A tall indoor robot carries its screen ahead of its mast. It needs ballast low down at the rear, under its base plate.

Datum: middle of the plate's underside; x across, y rearward, z up.

- Mass at least 4 kg, with its centre at least 110 mm behind the datum.
- The plate is 5 mm thick and has two 6.6 mm holes at x = ±145, y = 123, reached from above.
- Room: x within ±180. In front, screw heads end at y = 90. Behind, swivelling casters sweep to y = 156. Nothing may hang lower than z = -35.
- Sills jolt the robot; take five times the ballast's weight.
- Damp floors and cleaning water below.
- 800 a year.

The room is shallow, so density decides. Even filling all of it, 360 x 66 x 35 mm, aluminium would reach only 2.2 kg. Steel does it with space left: 320 x 60 x 30 mm is 0.576 litres, or 4.5 kg.

A plain length of 60 x 30 flat bar, sawn, needs no other shaping. It leaves 3 mm to the screw heads in front and 3 mm to the casters behind, and its underside is 5 mm above the limit.

Two M6 threads face the plate's holes. A five-fold jolt is 222 N, or 111 N per screw, which is little for M6. The threads are 15 mm deep over a 19 mm core hole. They are blind, with 11 mm of steel below, so floor water cannot reach them from underneath. Zinc plating protects the bar.

CAD program (CadQuery, mm):

```python
"""Balance weight. It hangs under the lower plate and sets off the head, which stands high and ahead of the mast.

Origin: middle of the weight's top face, which lies at y = 123, z = 0 from the brief's datum.
"""

import cadquery as cq

SIDES = (-1, 1)


def both(*points):
    """The points and their mirror images across the middle plane."""
    return [(s * p[0], *p[1:]) for p in points for s in SIDES]


WEIGHT_W = 320
WEIGHT_L = 60
WEIGHT_H = 30
WEIGHT_HOLES = both((145, 0))
WEIGHT_TAP = 15

weight = (
    cq.Workplane("XY")
    .rect(WEIGHT_W, WEIGHT_L)
    .extrude(-WEIGHT_H)
    .faces(">Z")
    .workplane(origin=(0, 0, 0))
    .pushPoints(WEIGHT_HOLES)
    .hole(2 * 3, WEIGHT_TAP)
    .faces(">Z")
    .workplane(origin=(0, 0, 0))
    .pushPoints(WEIGHT_HOLES)
    .hole(2 * 2.5, WEIGHT_TAP + 4)
)

result = weight
```
